A hood stands on the column of a welding machine and covers wire spool, wire feeder and hoses from dust and touch. This part is its left wall, 25 a year; the sheet that forms front, top and back will follow its edge. Heights count from the column's deck, distances from the spindle's plane, rear positive. The deck runs from 112 to 585. The spool, 300 mm across, has its centre at 370 and 285 up; hoses and the feeder's cable come forward to −151, the flux hose to −185 while its tube is swung in to the arc, and the feeder rises to 410. A flux hopper of 25 kg stands on the hood's top at 615. Its middle is 170 from this wall, and the right wall is 453 away, so this wall takes five eighths of its weight. A cleat for a 16 mm cable needs two M4 screws at −21, 274 and 300 up. A steel bar, 30 x 6, will be welded inside along the wall's foot from 130 to 570 and bolted to the deck.

The wall mainly encloses, so 2 mm S235 sheet is enough. As an upright web 773 mm long it carries its 153 N of the hopper easily, once the wrapping sheet is welded along its edge and stops it from buckling.

It reaches from −188 to 585: 37 mm ahead of the foremost hose while the flux tube is parked, and flush with the column at the rear. With the tube swung in, the flux hose comes within 1 mm of the 2 mm front sheet and may rub on it, so that sheet's lower edge needs a rubber edging. Its height is 615 mm, straight from the deck to the level where the hopper stands.

The rear upper corner is rounded to 160 mm and still clears the spool. The front upper corner has only 4 mm, which suits a plain fold in the wrapping sheet.

The laser cuts the outline and two 4.5 mm holes for the cleat in one go. The wall stays flat, with no flanges of its own.

The model, in CadQuery:

```python
"""Hood left, from its outer face inward. x is the distance from the spindle's plane, y the height above the floor; the column's deck is at y = 1595."""

import cadquery as cq

CLEAR = {3: 3.4, 4: 4.5, 5: 5.5, 6: 6.6, 8: 9, 10: 11, 12: 13.5}
COLUMN_REAR = 585
COLUMN_TOP = 1595
HOOD_FRONT, HOOD_TOP, HOOD_R, SHEET = -188, 2210, 160, 2
CLIP_SCREWS = [(-21, 1869), (-21, 1895)]

plate = (
    cq.Workplane("XY")
    .moveTo((HOOD_FRONT + COLUMN_REAR) / 2, (COLUMN_TOP + HOOD_TOP) / 2)
    .rect(COLUMN_REAR - HOOD_FRONT, HOOD_TOP - COLUMN_TOP)
    .extrude(SHEET)
    .edges("|Z and >X and >Y")
    .fillet(HOOD_R)
    .edges("|Z and <X and >Y")
    .fillet(2 * SHEET)
    .faces(">Z")
    .workplane(origin=(0, 0, SHEET))
    .pushPoints(CLIP_SCREWS)
    .hole(CLEAR[4])
)

result = plate
```
